Owners fill the water tank of a floor robot through a round hole 14 mm across in its top, and this part shuts it, 60,000 times a year in production and daily in use. Measured down from the tank's top face, the hole starts at the floor of a 2 mm deep recess and ends at 3.8 mm; the recess has 9.5 mm radius round the hole and a tail to one side for a fingernail. The tank slides under a cover with 0.3 mm of headroom, is carried and tilted when full of up to 350 ml, breathes through a separate vent, and holds plain tap water.

Sealing by hand force, with no thread and nothing above the surface, calls for a soft push-in plug. Silicone suits it, as it stays elastic in water.

The flange is 18.4 mm across and 1.8 mm thick. It lies in the recess 0.2 mm below the tank's top, so the cover cannot catch it, and a nail gets at its edge from the recess's tail.

The neck is 14.7 mm across in the 14 mm hole. That squeeze of 0.35 mm all round, about 5 %, makes the seal. Below the hole a bead of 15.4 mm snaps under the edge and holds the plug when the tank is tilted. The end tapers to 12.8 mm to find the hole.

The inside is hollow, with a wall of about 2.4 mm, so that the bead can give way. The mould parts under the flange, clear of the sealing band.

The model, in FreeCAD:

```python
"""Fill plug."""

import FreeCAD as App
import Part
from FreeCAD import Vector

FILL_D = 14


def turned(profile):
    """A profile of (radius, z), revolved about the Z axis."""
    points = [Vector(radius, 0, z) for radius, z in profile]
    face = Part.Face(Part.makePolygon(points + [points[0]]))
    return face.revolve(Vector(0, 0, 0), Vector(0, 0, 1), 360)


r = FILL_D / 2
result = turned([(0, -0.2), (r + 2.2, -0.2), (r + 2.2, -2), (r + 0.35, -2), (r + 0.35, -3.8),
                 (r + 0.7, -4.3), (r + 0.7, -4.8), (r - 0.6, -6.5), (r - 2, -6.5), (r - 2, -2), (0, -2)])

Part.show(result)
```
